Needed: the lower half of a ball joint that lets a drone rock beneath its rollers.

All heights are from the ball's centre.
- The ball is 12 mm across, of anodised aluminium, and drops in from above. It swings 22° any way and is pressed down with up to 23 N.
- An aluminium cap holds it in. The cap has an M16 × 0.75 female thread from −2.6 to 0.3. Its skirt reaches down to −5.5 and is 18.5 mm across outside. A set screw in the skirt, at −3.7, must bear on this part without harming its thread.
- Below is a printed column with a 12.8 mm bore. Its top is at −7 and the deck's underside at −24.5. A 2.2 mm tapping screw comes in from one side at −15.
- Dirty water gets in and must get out. There is no grease.
- Quantity: 25 a year.

An ungreased, wet joint wants a plastic that slides on aluminium and hardly swells, so the cup is acetal. Turning suits it, since the seat and the thread must share an axis and are cut in one chucking.

The seat is a 12.1 mm half-sphere that continues as a straight bore to 1.4 mm above the centre, so the ball drops in. The ball bears on a ring close round the drain. Were that only 0.2 mm wide, and cut by the three grooves below, it would have 9.6 × 0.2 = 1.9 mm², and 23 N would press on it with about 13 MPa, a fifth of acetal's yield strength.

The male thread runs from −2.6 to the rim. Under it a plain 14.8 mm relief gives the set screw a place to bear. An 18 mm flange closes the cap's skirt from below.

The 12.5 mm shank drops into the column and seats on its shoulder at −7. It ends at −29, which is 4.5 mm below the deck, and a 4 mm drain runs through it from the seat. A 1.8 mm cross hole is the pilot for the tapping screw.

Three grooves, 1 mm wide and 0.7 mm deep, run from the rim down into the drain. A plain seat would not empty: the ball is 0.1 mm smaller than the seat, so the load sets it down on a ring close round the drain, and it would shut the drain like a valve. The grooves lead the water past that ring, and leave 0.8 mm of wall inside the thread's root. A 1 mm ball-nosed cutter mills them, so their floors may come out round.

CAD program (FreeCAD, mm):

```python
"""Ball cup."""

import math
import FreeCAD as App
import Part
from FreeCAD import Vector

CUP_PILOT = 1.8
FRAME_Z, COVER_T, FRAME_T = 74.5, 2, 8
FRAME_H = COVER_T + FRAME_T
FRAME_TOP = FRAME_Z + FRAME_H
TOWER_POST = 25
CAGE_Z = FRAME_TOP + TOWER_POST
CAGE_H = 52
ROOF_Z, ROOF_T = CAGE_Z + CAGE_H, 2.5
ROOF_TOP = ROOF_Z + ROOF_T
DECK_BOSS_H = 5
DECK_POST = 12
DECK_Z, DECK_T = ROOF_TOP + DECK_BOSS_H + DECK_POST, 3
DECK_TOP = DECK_Z + DECK_T
COLUMN_H = 14.5
COLUMN_BOLT_Z = 6.5
BALL_Z = 205.5
BALL_D = 12
BALL_PLAY = 0.1
SHANK_D = 12.5
SHANK_END = -29
DRAIN_D = 4
CUP_SHOULDER = DECK_TOP + COLUMN_H - BALL_Z
CUP_NECK_D, CUP_BELLY_R, CUP_FLANGE_D, CUP_RIM = 14, 9, 18, 1.4
CAP_THREAD = 16
CUP_RELIEF_D = 14.8
THREAD_FROM = -2.6
CAP_FROM = -5.5
GROOVE_W, GROOVE_DEPTH, GROOVE_TURNS = 1, 0.7, (0, 120, 240)
CUP_CROSS_HOLE = Vector(0, 0, DECK_TOP + COLUMN_BOLT_Z - BALL_Z)


def polyline(*points, y=0):
    return Part.makePolygon([Vector(x, y, z) for x, z in points]).Edges


def radius_arc(start, end, radius, y=0):
    """Short arc in the XZ plane, bulging to the right of the way from start to end."""
    dx, dz = end[0] - start[0], end[1] - start[1]
    chord = math.hypot(dx, dz)
    sagitta = radius - math.sqrt(radius**2 - chord**2 / 4)
    middle = Vector((start[0] + end[0]) / 2 + sagitta * dz / chord, y,
                    (start[1] + end[1]) / 2 - sagitta * dx / chord)
    return Part.Arc(Vector(start[0], y, start[1]), middle, Vector(end[0], y, end[1])).toShape()


seat = (BALL_D + BALL_PLAY) / 2
drain = (DRAIN_D / 2, -math.sqrt(seat**2 - DRAIN_D**2 / 4))
neck = (CUP_NECK_D / 2, CUP_SHOULDER)
flange = (CUP_FLANGE_D / 2, CAP_FROM)
edges = polyline(drain, (DRAIN_D / 2, SHANK_END), (SHANK_D / 2 - 0.5, SHANK_END), (SHANK_D / 2, SHANK_END + 0.5), (SHANK_D / 2, CUP_SHOULDER), neck)
edges.append(radius_arc(neck, flange, CUP_BELLY_R))
edges += polyline(flange, (CUP_RELIEF_D / 2, CAP_FROM), (CUP_RELIEF_D / 2, THREAD_FROM), (CAP_THREAD / 2, THREAD_FROM),
                  (CAP_THREAD / 2, CUP_RIM - 0.5), (CAP_THREAD / 2 - 0.5, CUP_RIM), (seat, CUP_RIM), (seat, 0))
edges.append(radius_arc(drain, (seat, 0), seat))
cup = Part.Face(Part.Wire(edges)).revolve(Vector(0, 0, 0), Vector(0, 0, 1), 360)
cup = cup.cut(Part.makeCylinder(CUP_PILOT / 2, SHANK_D, CUP_CROSS_HOLE, Vector(1, 0, 0)))

floor = seat + GROOVE_DEPTH
edges = polyline((0, -floor), (0, 2 * CUP_RIM), (floor, 2 * CUP_RIM), (floor, 0), y=-GROOVE_W / 2)
edges.append(radius_arc((0, -floor), (floor, 0), floor, y=-GROOVE_W / 2))
groove = Part.Face(Part.Wire(edges)).extrude(Vector(0, GROOVE_W, 0))
for turn in GROOVE_TURNS:  # grooves lead water past the ball, which sits on the drain's edge
    cup = cup.cut(groove.rotated(Vector(0, 0, 0), Vector(0, 0, 1), turn))

result = cup
Part.show(result)
```
